- Removable cover on the inner side of a robot's right upper arm.
- Datum: shoulder centre; z up the arm, y back, x toward the body.
- Outer shell: ends at x 8. In that face, 8 mm deep, are a round 3.8 mm hole at (y, z) 34.5, −128 and 3.8 × 4.5 mm slots at −34.5, −128 and 33, −166, both pointing to it.
- Arm's beam: face at x −14.5, M2.5 thread at y −9, z −150.
- Shoulder shell above: ends at z −89 and turns against this piece.
- Cuff below: the joint runs through (y, z) −60, −146; −31, −172; 60, −178.
- Forearm: folded up in front, its skin reaches (y, z) −31, −173 and −68, −143.
- The surface continues the shoulder's and the cuff's: x 42, y ±43 at z −84; x 40, y ±41 at z −160.
- A 70 mm drive fills the arm down to z −116.
- Elbow's cable: 4 mm thick, hangs from the drive through (x, y, z) 4, 0, −150 and 17, −7, −180.
- Knocks only. Visible. 50 a year.

A curved, visible cover with pegs and a long post inside suits sintered nylon; at 50 a year a mould isn't worth its price. It is painted, with a 2.5 mm wall and an 0.8 mm panel line.

One screw is enough, because three printed pins key the edge to the outer shell. They are 3.5 mm thick and reach 6 mm into their holes. The pin in the round hole places the panel, and the slots let the other two take up the printing error between them. The pins' 7 mm lugs touch the shell, while the wall stops at x 8.6, so the seam stays an even 0.6 mm.

The screw's 9 mm post crosses the arm to the beam, some 55 mm from the wall. Its head sits 3 mm above the beam at the bottom of a well, so the post is clamped there and the thin wall isn't bent. The upper edge keeps 0.6 mm from the turning shoulder.

The model, in CadQuery:

```python
"""Right upper arm panel."""

import math
from itertools import accumulate
import cadquery as cq

CLEAR = {2.5: 2.9, 3: 3.4, 4: 4.5, 5: 5.5, 6: 6.6, 8: 9}
COUNTERBORE = {2.5: 5.2, 3: 6.2, 4: 8, 5: 9.5, 6: 11}
ARM_BEAM_X = 14.5
WALL, SEAM = 2.5, 0.6
UPPER_ARM_SKIN = (
    (-236, -36, 36, -36, 30, 3), (-200, -39, 39, -38, 38, 2.8), (-160, -40, 41, -41, 41, 2.5), (-120, -41, 43, -42, 42, 2.3),
    (-84, -42, 44, -43, 43, 2.2))
SHELL_SEAT, SHELL_BOSS = 3, 9
FIXING = (ARM_BEAM_X, -9, -150)


def across_x(x):
    """The workplane of y and z at that x."""
    return cq.Workplane("YZ", origin=(x, 0, 0))


def outline(x, first, *corners):
    """A closed wire at x through corners (y, z), or (y, z, radius) where the corner is rounded; the first one is sharp."""
    spots = [cq.Vector(*c[:2]) for c in (first, *corners)]
    wire = across_x(x).moveTo(*first)
    for k, corner in enumerate(corners, 1):
        if len(corner) == 2:
            wire = wire.lineTo(*corner)
            continue
        here, radius = spots[k], corner[2]
        a, b = (spots[k - 1] - here).normalized(), (spots[(k + 1) % len(spots)] - here).normalized()
        half = a.getAngle(b) / 2
        leg = radius / math.tan(half)
        start, end = here + a * leg, here + b * leg
        middle = here + (a + b).normalized() * (radius / math.sin(half) - radius)
        wire = wire.lineTo(start.x, start.y).threePointArc((middle.x, middle.y), (end.x, end.y))
    return wire.close()


def stroke(width, *spots):
    """The corners of a narrow band along a polyline."""
    spots = [cq.Vector(*p) for p in spots]
    ways = [(b - a).normalized().cross(cq.Vector(0, 0, 1)) for a, b in zip(spots, spots[1:])]
    mitres = [(a + b) * (width / 2 / (1 + a.dot(b))) for a, b in zip(ways[:1] + ways, ways + ways[-1:])]
    band = [p + m for p, m in zip(spots, mitres)] + [p - m for p, m in zip(spots, mitres)][::-1]
    return [(p.x, p.y) for p in band]


def section(z, x0, x1, y0, y1, power):
    """One row of a skin: four corner curves, as full as a superellipse of that power."""
    x, y, edges = (x0 + x1) / 2, (y0 + y1) / 2, []
    full = (2 ** (-1 / power) - 0.707) / 0.23
    handle, corner = 0.39 + 0.61 * full, 0.79 + 0.21 * full
    for across, deep in ((x1 - x, y1 - y), (x0 - x, y1 - y), (x0 - x, y0 - y), (x1 - x, y0 - y)):
        poles = [cq.Vector(x + across * u, y + deep * v, z) for u, v in ((1, 0), (1, handle), (corner, corner), (handle, 1), (0, 1))]
        edges.append(cq.Edge.makeBezier(poles[:: 1 if across * deep > 0 else -1]))
    return cq.Wire.assembleEdges(edges)


def even(rows, count=20):
    """Rows at even steps, each with its slopes, on curves that pass through the given ones and never overshoot them."""
    steps = [math.hypot(b[0] - a[0], max(abs(v - u) for u, v in zip(a[1:5], b[1:5]))) for a, b in zip(rows, rows[1:])]
    rates = [[(v - u) / h for u, v in zip(a, b)] for a, b, h in zip(rows, rows[1:], steps)]
    slopes = [rates[0], *([2 * p * q / (p + q) if p * q > 0 else 0 for p, q in zip(a, b)] for a, b in zip(rates, rates[1:])), rates[-1]]
    starts = [0, *accumulate(steps)]

    def row(s):
        k = max(i for i in range(len(steps)) if starts[i] <= s or not i)
        t, h = (s - starts[k]) / steps[k], steps[k]
        return [(1 + 2 * t) * (1 - t) ** 2 * a + t * (1 - t) ** 2 * h * p + t * t * (3 - 2 * t) * b + t * t * (t - 1) * h * q
                for a, b, p, q in zip(rows[k], rows[k + 1], slopes[k], slopes[k + 1])]

    laid = [row(starts[-1] * i / (count - 1)) for i in range(count)]
    return [(r, [b - a for a, b in zip(laid[max(k - 1, 0)], laid[min(k + 1, count - 1)])]) for k, r in enumerate(laid)]


def skin(rows, depth=0):
    """The smooth solid through a skin's rows, or the one that lies so deep under it. Under a domed end it stops short; it runs past an open one."""
    sections, laid = [], even(rows)
    for k, (row, rate) in enumerate(laid):
        leans = [math.atan2(way * rate[i], rate[0]) for i, way in ((1, -1), (2, 1), (3, -1), (4, 1))]
        weights = [math.tan(lean) ** 2 + 1e-6 for lean in leans]
        rise = depth * sum(w * math.sin(lean) for w, lean in zip(weights, leans)) / sum(weights)
        sides = [row[i] - way * (depth - rise * math.sin(lean)) / math.cos(lean) for (i, way), lean in zip(((1, -1), (2, 1), (3, -1), (4, 1)), leans)]
        if depth and k in (0, len(laid) - 1) and abs(rise) < 0.8 * abs(depth):
            rise = 0.5 if k else -0.5
        sections.append(section(row[0] + rise, *sides, row[5]))
    return cq.Workplane(obj=cq.Solid.makeLoft(sections))


GROOVE = 0.8
SHOULDER_HEM = -89


def elbow_scoop(by=0):
    """The front of the upper arm gives way to the folded forearm."""
    return (
        outline(0, (-70, -140), (-41, -162, 20), (-21, -181, 14), (-24, -205, 20), (-50, -228), (-70, -228))
        .offset2D(by + 0.01, "intersection")
        .extrude(70, both=True)
    )


PANEL_SPLIT = -8
PANEL_TOP = SHOULDER_HEM - SEAM
PANEL_PINS = ((34.5, -128), (-34.5, -128), (33, -166))
SEAM_PIN = (3.5, 6)
LUG, LUG_REACH = 7, 20


def make_left_upper_arm_panel():
    # the wall, within the panel's outline
    hollow = skin(UPPER_ARM_SKIN, WALL).cut(elbow_scoop(WALL))
    area = outline(-70, (-60, PANEL_TOP), (-60, -146), (-31, -172, 15), (60, -178), (60, PANEL_TOP)).extrude(PANEL_SPLIT - SEAM + 70)
    panel = skin(UPPER_ARM_SKIN).cut(elbow_scoop()).cut(hollow).intersect(area)

    # the groove in its outside
    band = stroke(1.4, (34, -171), (-27, -166), (-36, -150), (-37, -104), (-30, -98), (36, -98))
    groove = across_x(-70).polyline(band).close().extrude(58)
    panel = panel.cut(groove.cut(skin(UPPER_ARM_SKIN, GROOVE)))

    # screw boss from the frame out to the wall, counterbored from outside
    inside = skin(UPPER_ARM_SKIN, 1.2)
    boss = cq.Workplane("YZ", origin=FIXING).circle(SHELL_BOSS / 2).extrude(-70).intersect(inside)
    seat = cq.Workplane("YZ", origin=FIXING).workplane(offset=-SHELL_SEAT)
    panel = (
        panel.union(boss)
        .cut(seat.circle(CLEAR[2.5] / 2).extrude(SHELL_SEAT + 1))
        .cut(cq.Workplane("YZ", origin=(ARM_BEAM_X - SHELL_SEAT, *FIXING[1:])).circle(COUNTERBORE[2.5] / 2).extrude(-70))
    )

    # bosses along x at the seam, each run out to the wall, and their pins
    lugs = (
        across_x(PANEL_SPLIT - 6)
        .pushPoints([(y + math.copysign(LUG_REACH / 2, y), z) for y, z in PANEL_PINS])
        .slot2D(LUG_REACH + LUG, LUG)
        .extrude(6)
        .intersect(inside)
    )
    pins = (
        across_x(PANEL_SPLIT - 1)
        .pushPoints(PANEL_PINS)
        .circle(SEAM_PIN[0] / 2)
        .extrude(SEAM_PIN[1] + 1)
        .faces(">X")
        .edges()
        .chamfer(SEAM_PIN[0] / 10)
    )
    return panel.union(lugs).union(pins)


result = make_left_upper_arm_panel().mirror("YZ")
```
